Each side of a robot's forearm is closed by a screwed cover. This part keeps dust and splashed water out of the joint (IP54).

- Datum: middle of the joint face, x along the forearm. The face is a long oval with round ends, 395 × 110 mm.
- The cover's rim follows that outline and is 4.5 mm wide between screws.
- Six M4 screws: (±192, 0), (-60, ±49.5) and (70, ±49.5).
- On one side the forearm has a round opening of 91 mm at x = 142.5, which leaves a land 9.5 mm wide at that end.
- The joint closes to 0.8 mm. Both faces are machined flat.
- Grease mist inside; the cover comes off for belt and cable work.
- 1,200 a year.

A flat joint between two machined faces needs only a flat seal. NBR sheet withstands the grease. At 1 mm thick it is squeezed by 20% when the joint closes to 0.8 mm.

The ring follows the oval and is 9 mm wide: twice the cover's rim, so a slightly shifted ring still seals, and just inside the 9.5 mm land beside the round opening.

The screws pass through the ring. Their 4.5 mm holes would leave only 1.25 mm of rubber on the inner side, which tears when the cover is lifted. So the ring swells round each hole to a radius of 6 mm, which leaves 3.75 mm there. Outside the hole 3.25 mm remain.

One steel-rule die cuts outline, window and holes in a single stroke, and at 1,200 a year the die is soon paid for. The same ring fits both sides.

The part in FreeCAD (millimetres):

```python
"""Forearm gasket."""

import FreeCAD as App
import Part
from FreeCAD import Vector

J5_X = 620
CLEARANCE = {3: 3.4, 4: 4.5, 5: 5.5, 6: 6.6, 8: 9, 10: 11, 16: 18}
GASKET_T = 1
FORK = dict(start=335, r=55)
FORK_SCREWS = [(-192, 0), (192, 0), *[(x, y) for x in (-60, 70) for y in (-49.5, 49.5)]]


def fork_outline(inset=0):
    c = (J5_X - FORK["start"]) / 2
    r = FORK["r"] - inset
    edges = [
        Part.LineSegment(Vector(-c, -r, 0), Vector(c, -r, 0)).toShape(),
        Part.Arc(Vector(c, -r, 0), Vector(c + r, 0, 0), Vector(c, r, 0)).toShape(),
        Part.LineSegment(Vector(c, r, 0), Vector(-c, r, 0)).toShape(),
        Part.Arc(Vector(-c, r, 0), Vector(-c - r, 0, 0), Vector(-c, -r, 0)).toShape(),
    ]
    return Part.Face(Part.Wire(edges))


BELT_COVER = dict(outline=fork_outline, screws=FORK_SCREWS, m=4, rim=9)
cover = BELT_COVER

bosses = []
holes = []
for x, y in cover["screws"]:
    boss = Part.makeCylinder(cover["m"] + 2, GASKET_T)
    # Keep the cylinder's seam out of the opening
    turn = App.Rotation(Vector(0, 0, 1), 180 if x < 0 else 0)
    boss.Placement = App.Placement(Vector(x, y, 0), turn)
    bosses.append(boss)
    holes.append(Part.makeCylinder(CLEARANCE[cover["m"]] / 2, GASKET_T, Vector(x, y, 0)))

# The opening leaves material around each screw
opening = cover["outline"](cover["rim"]).extrude(Vector(0, 0, GASKET_T)).cut(bosses)

sheet = cover["outline"]().extrude(Vector(0, 0, GASKET_T))
sheet = sheet.cut(opening).cut(holes).removeSplitter()

result = sheet
Part.show(result)
```
